Fingers must be kept off a toothed pulley at the end of a coil winder's drive shaft, which turns at 2,700 rpm in a dry workshop. From the head plate's right face, in mm, a barrel 30 across reaches to 40, the pulley with its belt, 38 across, runs from 54 to 62, its end washer reaches 64.3 and a cover, held by two screws and taken off before the guard, begins at 68.2; the belt, 6 wide and 2.4 thick, touches the pulley from 75° down to 15° above the rearward horizontal and leaves it tangentially, forward and downward, while two barrels 24 across stand 48 from the shaft's axis, in front and below. The guard has to come off to the right with the belt in place, and a winding ring with its belt, 101 across, must be drawn out to the right past it from 55 onward, centred 53.7 in front of the shaft and 44.2 below; 200 a year.

A cup with slots for the belt answers this, and its slots and hollow follow the belt and the ring at odd angles. Sintered PA12 forms them without a mould, which suits 200 a year.

The cup has a 40.5 mm bore, 2 mm walls and a length of 67.5, which leaves 0.7 to the cover and 1.2 inside to the end washer. Its axis is set 1.5 off the shaft's, away from the ring.

Two slots 4.5 wide give the 2.4 mm belt about 1 mm on each side. They run the whole way to the head plate and are open there, so the cup slides off over the belt.

A hollow of 101.8 diameter lets the ring pass. It is 2.1 deep and so just breaks through the wall, in a slit about 4 mm wide. The pulley's teeth run 0.9 behind it, and beside it the wall thins to nothing; sintered PA12 needs about 0.7, so in the cup alone the opening can grow to 10 mm and let a fingertip on to the teeth. A strip of stainless steel 0.3 thick, 20 long and 24 round the bore therefore covers the slit to within 0.5 of the cup's end wall. It is rolled to the bore's curve and glued inside from 45 to 65 off the head plate, which leaves 0.7 to the teeth and 0.36 to the ring's belt. Two ears, 3 thick, take M4 screws from the right, 28 mm from the cup's axis.

CAD program (OpenSCAD, mm):

```openscad
// Pulley guard.
// A cup over the tension belt's pulley. Its two slots are open toward the head plate, so that it comes off with the belt in place.
// z points to the right, x to the rear and y up; the head plate's right face lies at z = -73.

$fn = 96;
eps = 0.01;

function polar(length, angle, start = [0, 0]) = start + length * [cos(angle), sin(angle)];
function heading(start, end) = atan2(end[1] - start[1], end[0] - start[0]);

CLEAR_4 = 4.5;
RING_X = -15;  // the ring's plane
RING = [286, 136];  // y, z of its centre
RING_BORE = 90;
RING_OD = 96;
RING_LIFT = 3.3;
PLATE_R = -73;
ROLLER_D = 20;
ROLLER_R = (RING_BORE - ROLLER_D) / 2;
DRIVE_ANGLE = 38;
DRIVE_SPREAD = 35;
LOW_ROLLER_ANGLE = -62;  // of the lowest of the three fixed rollers inside the ring
RING_LIFTED = polar(RING_LIFT, (DRIVE_ANGLE + DRIVE_SPREAD + LOW_ROLLER_ANGLE) / 2, RING);
MODULE = 1;
GEAR_TEETH = 60;
PINION_TEETH = 36;
GEAR_SPAN = MODULE * (GEAR_TEETH + PINION_TEETH) / 2;
INPUT = polar(ROLLER_R * cos(DRIVE_SPREAD) + sqrt(pow(GEAR_SPAN, 2) - pow(ROLLER_R * sin(DRIVE_SPREAD), 2)),
              DRIVE_ANGLE, RING);
TOP_IDLER = [260, 201];
TOP_IDLER_D = 36;
LOW_IDLER = [281, 74];
TENSION_L = 98;
TENSION_ANGLE = -5;
TENSION_D = 26;
TENSIONER = polar(TENSION_L, TENSION_ANGLE, LOW_IDLER);
HTD_3M = [3, 6, 0.38, 1.17, 0.85];
BELT_TEETH = 38;
PULLEY_GUARD = polar(1.5, DRIVE_ANGLE, INPUT);  // set off from the pulley, to clear the ring
PULLEY_GUARD_BORE = 40.5;
PULLEY_GUARD_WALL = 2;
PULLEY_GUARD_X = -5.5;
PULLEY_GUARD_SCREWS = [for (a = [45, 270]) polar(28, a, PULLEY_GUARD)];
PULLEY_GUARD_EAR = [11, 3];
PULLEY_GUARD_STRIP = [24, 0.3];  // length round the bore, thickness
STRIP_SPAN = [45, 65];  // from the head plate
BELT_SLOT = 4.5;

ON_TEETH = HTD_3M[2] + HTD_3M[3];  // plain idlers bear on the belt's teeth
PITCH_RADIUS = HTD_3M[0] * BELT_TEETH / (2 * PI);

// The angle at which the belt leaves wheel a for wheel b, both turning clockwise.
function leaves(a, ra, b, rb) = heading(a, b) + acos((ra - rb) / norm(b - a));

on_at = leaves(TOP_IDLER, TOP_IDLER_D / 2 + ON_TEETH, INPUT, PITCH_RADIUS);
off_at = leaves(INPUT, PITCH_RADIUS, TENSIONER, TENSION_D / 2 + ON_TEETH);
outside = PULLEY_GUARD_BORE + 2 * PULLEY_GUARD_WALL;
wall_fillet = 0.6;
cap_fillet = 1.5;

module rod(d, z0, z1, at) {
    translate([at[0], at[1], z0]) cylinder(d = d, h = z1 - z0);
}

// A bar with round ends from a to b.
module strap(width, a, b) {
    hull() {
        translate(a) circle(d = width);
        translate(b) circle(d = width);
    }
}

module wall() {
    offset(r = wall_fillet) offset(delta = -wall_fillet)
        difference() {
            translate(PULLEY_GUARD) circle(d = outside);
            translate(PULLEY_GUARD) circle(d = PULLEY_GUARD_BORE);
            for (slot = [[on_at, 90], [off_at, -90]]) {
                start = polar(PITCH_RADIUS - HTD_3M[2], slot[0], INPUT);
                strap(BELT_SLOT, start, polar(outside, slot[0] + slot[1], start));
            }
        }
}

module ears() {
    difference() {
        translate([0, 0, PLATE_R])
            linear_extrude(PULLEY_GUARD_EAR[1])
                for (at = PULLEY_GUARD_SCREWS)
                    strap(PULLEY_GUARD_EAR[0], PULLEY_GUARD, at);
        // the ears end within the wall
        rod(PULLEY_GUARD_BORE + PULLEY_GUARD_WALL, PLATE_R - eps, PULLEY_GUARD_X, PULLEY_GUARD);
        for (at = PULLEY_GUARD_SCREWS)
            rod(CLEAR_4, PLATE_R - eps, PULLEY_GUARD_X, at);
    }
}

module cap() {
    r = outside / 2;
    translate([PULLEY_GUARD[0], PULLEY_GUARD[1], PULLEY_GUARD_X - PULLEY_GUARD_WALL])
        rotate_extrude()
            polygon(concat(
                [[0, 0], [r, 0]],
                [for (a = [0 : 5 : 90]) polar(cap_fillet, a, [r - cap_fillet, PULLEY_GUARD_WALL - cap_fillet])],
                [[0, PULLEY_GUARD_WALL]]));
}

// The sintered part.
module cup() {
    difference() {
        union() {
            ears();
            translate([0, 0, PLATE_R])
                linear_extrude(PULLEY_GUARD_X - PULLEY_GUARD_WALL - PLATE_R + eps)
                    wall();
            cap();
        }
        // room for the ring and its belt as they are pushed off the rollers
        rod(RING_OD + 2 * (HTD_3M[2] + HTD_3M[3] + HTD_3M[4]) + 1,
            RING_X - HTD_3M[1], PULLEY_GUARD_X + eps, RING_LIFTED, $fn = 240);
    }
}

// Stainless steel, glued in after sintering. It covers the slit that the ring's room opens over the pulley's teeth.
module slit_strip() {
    middle = heading(PULLEY_GUARD, RING_LIFTED);
    half = PULLEY_GUARD_STRIP[0] / PULLEY_GUARD_BORE * 180 / PI;
    translate([PULLEY_GUARD[0], PULLEY_GUARD[1], PLATE_R + STRIP_SPAN[0]])
        linear_extrude(STRIP_SPAN[1] - STRIP_SPAN[0])
            intersection() {
                difference() {
                    circle(d = PULLEY_GUARD_BORE + 2 * eps);
                    circle(d = PULLEY_GUARD_BORE - 2 * PULLEY_GUARD_STRIP[1]);
                }
                polygon([[0, 0], polar(outside, middle - half), polar(outside, middle + half)]);
            }
}

module pulley_guard() {
    cup();
    slit_strip();
}

pulley_guard();
```
